- Backbone of a push-along toy rover that a child screws together upright; used on damp grass. 50,000 a year.
- Datum: floor midway between the axles; x forward, z up; mm.
- Wheels at x ±66.5, z 28: hubs from y ±38.2 to ±53.2, bores 12.5 narrowing outward to 12.2, tyre centres at y ±50. 34 mm screws retain them.
- All screws: 8 x 2.5 thread, 14 heads.
- Top, z 56: screws at (-77, ±16.5) and (17.5, ±16.5); 8.4 spigots at (-9.5, ±16.5); spare screw holes at (-77, 0), (-43.5, 0), (-43.5, ±16.5) and (17.5, 0).
- Rear, x -100: screws at y ±14.5, z 32.4, reaching 18 in; 5 mm keys at y ±5.7.
- Side pods at y ±23.7 hang by slots in their 1.8 walls, 2.8 wide narrowing upward to 1.9, at x -26 and 8, closed at z 46.
- The cab's hook slides back under z 53.8, at x 100.2 to 103.3.
- Room for the seated figure: x 63 to 98, 42 wide, down to z 39 at the feet.
- Loads: 100 N on top, possibly on one wheel; 66 N up at the hook.

The beam meets many neighbours, and a child can't hold nuts under it. I mould it in PP, which is tough and doesn't rust, as a box with 1.8 mm walls, open below for one large core.

Each deck hole has a 12 mm boss and 330 degrees of thread, formed by pins from both mould halves. The level screws can't have closed threads, because the core draws downward. They run in half turns of thread, open below: three behind each axle, two behind each rear hole.

The axles are hollow, 12.1 mm tapering to 11.8, and 15.5 long. That is 0.5 longer than the hub, so the screw's head seats on the axle and the wheel stays free. With all 100 N on one wheel, 100 x 12 / 135 mm³ gives 9 MPa at the axle's root. The 2 mm wall round it will see more and needs a test.

A tab 20 mm wide and 2.2 thick takes the cab's hook: 66 N at up to 2.2 mm gives 9 MPa. The wall under the tab is weaker. With a drafted outer face, the footwell would leave it only 1.58 mm thick, and 66 x 3.4 / 8.3 mm³, with 2 MPa of straight pull, would give 29 MPa, about where PP yields. So this wall's outer face stands upright at x 100, across the tab's width and from the tab down to the belly, formed by a slide as it has no draft. The wall is 2.03 mm thick there, and 66 x 3.2 / 13.7 mm³, with 1.6 MPa of straight pull, gives 17 MPa. T-rails carry the pods, and a sloping well takes the figure's seat and feet.

The model, in CadQuery:

```python
"""Chassis. Every screw hole has its thread moulded in, so there are no nuts to hold or lose"""

import math
import cadquery as cq

WALL, DRAFT = 1.8, 1.0
SLOPE = math.tan(math.radians(DRAFT))
DEEP = 0.6 * SLOPE  # the smaller draft of deep ribs and core pins
THREAD_D = 8
PITCH = 2.5
CLEAR_D = 8.6
GUIDE_D = 8.3
LIP_D = 6.4
LIP_TURN = 330
CHASSIS_END, CHASSIS_SIDE, BELLY, DECK = 100, 23.5, 17, 56
AXLE_X, AXLE_Z = 66.5, 28
STUB_Y, STUB_ROOT, STUB_TIP, STUB_TOP = 38, 16.5, 11, (44, 40)
JOURNAL_D, JOURNAL_L = (12.1, 11.8), 15.5  # a hollow axle on each stub, at its root and its tip
HOLE_Y = 16.5
BLOCK_X, SPARE_X, MAST_X, HOOP_X = -77, -43.5, 17.5, -9.5  # three rows of three holes, and one of two
BOSS_D, DECK_LIP, RIB = 12, 7.2, 1.4  # each hole's boss, and how far below the deck its thread starts
AXLE_YOKES, BUMPER_YOKES = (5.4, 10.4, 15.4), (7.1, 12.1)  # how far behind the wall's face each half turn of thread starts
CROSS_RIBS = (-60, -27, 4, 40)
RAIL_X, RAIL_TOP = (-26, 8), 46
NOTCH = (5.5, 18, 31.5)
SEAT_WELL, SEAT_HALF = [(62.5, 46.2), (72, 46.2), (90, 38.6), (98, 38.6)], 21.2  # the floor of seat and footwell
TAB_END = 103
TAB_HALF = 10
TAB_T = 2.2
BUMPER_Y = 14.5
BUMPER_Z = 32.4
BUMPER_KEY = 8.8
BUMPER_KEY_D = 5
END_WALL = 2  # of the stubs and of the rear face
POD_IN = 23.7
RIGHT, LEFT = -1, 1


def several(shapes):
    """The solids of several shapes on one stack."""
    return cq.Workplane().newObject([solid for shape in shapes for solid in shape.solids().vals()])


def placed(shape, plane):
    """A shape drawn in the frame of a plane, moved there."""
    return cq.Workplane(obj=shape.val().moved(cq.Location(plane)))


def across(points, y0, y1):
    """A face drawn in x and z, run from y0 to y1."""
    return cq.Workplane("XZ", origin=(0, y1, 0)).polyline(points).close().extrude(y1 - y0)


def along(points, x0, x1):
    """A face drawn in y and z, run from x0 to x1."""
    return cq.Workplane("YZ", origin=(x0, 0, 0)).polyline(points).close().extrude(x1 - x0)


def oblong(x0, x1, y0, y1, inset=0):
    return [(x0 + inset, y0 + inset), (x1 - inset, y0 + inset), (x1 - inset, y1 - inset), (x0 + inset, y1 - inset)]


def inward(points, by):
    """An anticlockwise polygon with each side moved in by so much."""
    out = []
    for before, here, after in zip(points[-1:] + points[:-1], points, points[1:] + points[:1]):
        a = (cq.Vector(*here) - cq.Vector(*before)).normalized()
        b = (cq.Vector(*after) - cq.Vector(*here)).normalized()
        scale = by / (1 + a.dot(b))
        out.append((here[0] - (a.y + b.y) * scale, here[1] + (a.x + b.x) * scale))
    return out


def drafted(points, z0, z1, radius=0, slope=SLOPE, plane="XY"):
    """A prism on an anticlockwise polygon that narrows from z0 to z1, its corners rounded by radius."""
    wires = []
    for z, outline in ((z0, points), (z1, inward(points, abs(z1 - z0) * slope))):
        wire = cq.Wire.makePolygon([(x, y, z) for x, y in outline], close=True)
        wires.append(wire.fillet2D(radius, wire.Vertices()) if radius else wire)
    return placed(cq.Workplane(obj=cq.Solid.makeLoft(wires, True)), cq.Plane.named(plane))


def block(x0, x1, y0, y1, z0, z1):
    return cq.Workplane("XY", origin=(x0, y0, z0)).box(x1 - x0, y1 - y0, z1 - z0, centered=False)


def turned(points):
    """A face drawn in radius and height, revolved about z."""
    return cq.Workplane("XZ").polyline(points).close().revolve(360, (0, 0, 0), (0, 1, 0))


def handed(shape, side):
    """A shape drawn on the left, on the side asked for."""
    return shape if side == LEFT else shape.mirror("XZ")


LIP = [(LIP_D / 2, -0.22), (CLEAR_D / 2 + 0.1, -0.9), (CLEAR_D / 2 + 0.1, 0.9), (LIP_D / 2, 0.22)]


def thread_lip(degrees):
    """So much of an inside thread; it starts on +x at z = 0."""
    path = cq.Wire.makeHelix(PITCH, PITCH * degrees / 360, THREAD_D / 2)
    return cq.Workplane("XZ").polyline(LIP).close().sweep(path, isFrenet=True)


def deck_holes():
    rows = [(x, y) for x in (BLOCK_X, SPARE_X, MAST_X) for y in (-HOLE_Y, 0, HOLE_Y)]
    return rows + [(HOOP_X, y) for y in (-HOLE_Y, HOLE_Y)]


def chassis_body(inset=0, below=0):
    """The beam and its four stubs, less inset all round."""
    plan = oblong(-CHASSIS_END - 1 * (not inset), CHASSIS_END, -CHASSIS_SIDE, CHASSIS_SIDE, inset)
    body = drafted(plan, BELLY - below, DECK - inset, 1.2 if inset else 1.5, 0.7 * SLOPE)
    if not inset:
        body = body.faces(">Z").edges().fillet(0.8)
    for x in (-AXLE_X, AXLE_X):
        root = CHASSIS_SIDE - (1.5 if inset < WALL else 0)
        end = STUB_Y - inset if inset else STUB_Y + 0.6
        plan = [(x - STUB_ROOT + inset, root), (x + STUB_ROOT - inset, root), (x + STUB_TIP - inset, end), (x - STUB_TIP + inset, end)]
        roof = along([(20, 0), (STUB_Y + 1, 0), (STUB_Y + 1, STUB_TOP[1] - inset), (20, STUB_TOP[0] + 0.5 - inset)], x - 20, x + 20)
        stub = drafted(plan, BELLY - below, DECK, slope=DEEP).intersect(roof)
        body = body.union(several([stub, stub.mirror("XZ")]))
    return body.intersect(block(-CHASSIS_END, CHASSIS_END + 1, -STUB_Y, STUB_Y, 0, DECK + 1))


def upright(points, roof, end):
    """A rib in a level screw's frame, where y is up; it narrows from the roof to its end, where its plan in x and z has these points."""
    return drafted(inward(points, (end - roof) * DEEP), -roof, -end, slope=DEEP, plane="XZ")


def screw_way(depth):
    """The room of a level screw, open below, so far behind the wall's face."""
    r = GUIDE_D / 2 + 0.1
    return (
        cq.Workplane("XY", origin=(0, 0, -END_WALL))
        .moveTo(r, 0)
        .threePointArc((0, r), (-r, 0))
        .lineTo(-r - 0.4, -12)
        .lineTo(r + 0.4, -12)
        .close()
        .extrude(END_WALL - depth)
    )


def thread_yoke():
    """Half a turn of thread over a level screw, run on down both sides of it, so that the core draws out below."""
    lip, legs = thread_lip(180), []
    for side, height in ((1, 0), (-1, PITCH / 2)):
        # Each leg grows from the corners of the lip's own end
        ends = [cq.selectors.NearestToPointSelector((side * x, 0, height + z)) for x, z in LIP]
        section = cq.Wire.makePolygon([lip.vertices(end).val().toTuple() for end in ends], close=True)
        legs.append(cq.Workplane(obj=cq.Solid.extrudeLinear(section, [], cq.Vector(side * 0.3, -3.4, 0))))
    return lip.union(several(legs))


def yoke_ribs(starts, roof, sides=(RIGHT, LEFT), reach=(6, 6)):
    """A skewed cross rib for each yoke, and the ribs along the screw that tie them to the wall."""
    skew, near = PITCH / 2 / (CLEAR_D + 0.2), GUIDE_D / 2 + 0.3
    ribs = [upright([(x, PITCH / 4 - start - skew * x + t) for x, t in ((-reach[0], -1), (reach[1], -1), (reach[1], 1), (-reach[0], 1))], roof, -3.5) for start in starts]
    return ribs + [upright(oblong(*sorted((side * near, side * (near + RIB))), -starts[-1] - 1, -1), roof, -4) for side in sides]


def axle_bore():
    """In the frame of a stub's end face: it guides the screw, and widens evenly toward its mouth."""
    return turned([(0, -END_WALL - 0.1), (GUIDE_D / 2, -END_WALL - 0.1), (CLEAR_D / 2, JOURNAL_L), (0, JOURNAL_L)])


def axle():
    root, tip = (d / 2 for d in JOURNAL_D)
    return turned([(0, -0.5), (root + 0.4, -0.5), (root + 0.4, 0), (root, 0.4), (tip, JOURNAL_L - 0.4), (tip - 0.2, JOURNAL_L), (0, JOURNAL_L)])


def stub_faces():
    return [seat((x, side * STUB_Y, AXLE_Z), (0, side, 0)) for x, side in WHEELS.values()]


def bumper_holes():
    holes = ((BUMPER_Y, GUIDE_D), (BUMPER_Y - BUMPER_KEY, BUMPER_KEY_D + 0.2))
    return several(
        cq.Workplane("YZ", origin=(-CHASSIS_END, 0, 0))
        .pushPoints([(-y, BUMPER_Z), (y, BUMPER_Z)])
        .circle(d / 2)
        .extrude(END_WALL + 0.1)
        for y, d in holes
    )


def seat_well(outset=0):
    """The astronaut's seat and footwell, sunk between the side walls under the cab"""
    (rear, high), *bends, (front, low) = SEAT_WELL
    floor = [(rear - 5, high - outset), *[(x - outset / 5, z - outset) for x, z in bends], (front + 5, low - outset), (front + 5, DECK + 2), (rear - 5, DECK + 2)]
    return drafted(oblong(rear, front, -SEAT_HALF, SEAT_HALF, -outset), DECK + 1, low - 3, 1, DEEP).intersect(across(floor, -30, 30))


def cab_tab():
    """With a lead-in under its end; the wall below it stands upright, since draft would leave it too thin beside the footwell."""
    under = DECK - TAB_T
    side = [(CHASSIS_END - 1.5, BELLY), (CHASSIS_END, BELLY), (CHASSIS_END, under), (TAB_END - 0.8, under), (TAB_END, under + 0.6), (TAB_END, DECK), (CHASSIS_END - 1.5, DECK)]
    return across(side, -TAB_HALF, TAB_HALF)


def chassis_notch():
    return drafted(oblong(CHASSIS_END - 4, CHASSIS_END + 2, *NOTCH[:2]), BELLY - 1, NOTCH[2])


WHEELS = {"front right wheel": (AXLE_X, RIGHT), "rear right wheel": (-AXLE_X, RIGHT), "front left wheel": (AXLE_X, LEFT), "rear left wheel": (-AXLE_X, LEFT)}


def seat(at, outward):
    """The plane on which a level screw's head bears; its y is up."""
    return cq.Plane(at, (-outward[1], outward[0], 0), outward)


under, inside, r = DECK - WALL + 0.2, CHASSIS_SIDE - 1.2, CLEAR_D / 2
stubs = chassis_body(WALL / 2).cut(block(-CHASSIS_END, CHASSIS_END, -inside, inside, 0, DECK))
yoke = thread_yoke()
rear = {side: seat((-CHASSIS_END, side * BUMPER_Y, BUMPER_Z), (-1, 0, 0)) for side in (RIGHT, LEFT)}

part = chassis_body().cut(several([chassis_body(WALL, 1).cut(seat_well(WALL)), seat_well()]))
part = part.union(several(drafted(oblong(x - 0.7, x + 0.7, -inside, inside), under, under - 14, slope=DEEP) for x in CROSS_RIBS))
part = part.union(cab_tab())

# Axles, and yokes of thread behind them and behind the bumper's holes
for face in stub_faces():
    ribs = [placed(rib, face).intersect(stubs) for rib in yoke_ribs(AXLE_YOKES, STUB_TOP[0] - AXLE_Z - 1.2)]
    part = part.union(several([placed(axle(), face), *ribs]))
    part = part.cut(several([placed(axle_bore(), face), placed(screw_way(AXLE_YOKES[-1] + 3), face)]))
    part = part.union(several(placed(yoke.translate((0, 0, -start)), face) for start in AXLE_YOKES))
for side, face in rear.items():
    reach = (inside - BUMPER_Y, 5)[::side]
    part = part.union(several(placed(rib, face) for rib in yoke_ribs(BUMPER_YOKES, under - BUMPER_Z, [side], reach)))
    part = part.cut(placed(screw_way(BUMPER_YOKES[-1] + 3), face))
    part = part.union(several(placed(yoke.translate((0, 0, -start)), face) for start in BUMPER_YOKES))
part = part.cut(bumper_holes())

# T-rails for the pods
flange = POD_IN + WALL + 0.1
rail = [(-1.2, 22), (1.2, 22), (1.2, flange), (4, flange), (4, flange + 2.2), (-4, flange + 2.2), (-4, flange), (-1.2, flange)]
part = part.union(several(handed(drafted(rail, BELLY, RAIL_TOP), side).translate((x, 0, 0)) for x in RAIL_X for side in (RIGHT, LEFT)))
part = part.cut(chassis_notch())

# Deck holes: a boss, a bore with a lead-in, and one turn of thread
foot = -DECK_LIP - 1.3
top = -WALL + 0.2
boss = turned([(0, foot), (BOSS_D / 2 - SLOPE * (top - foot), foot), (BOSS_D / 2, top), (0, top)])
bore = turned([(0, foot), (r, foot), (r - 0.05, -DECK_LIP + 1), (r, -0.4), (r + 0.3, 0), (0, 0)])
lip = thread_lip(LIP_TURN).translate((0, 0, -DECK_LIP))
part = part.union(several(boss.translate((x, y, DECK)) for x, y in deck_holes()))
part = part.cut(several(bore.translate((x, y, DECK)) for x, y in deck_holes()))
part = part.union(several(lip.translate((x, y, DECK)) for x, y in deck_holes()))

result = part
```
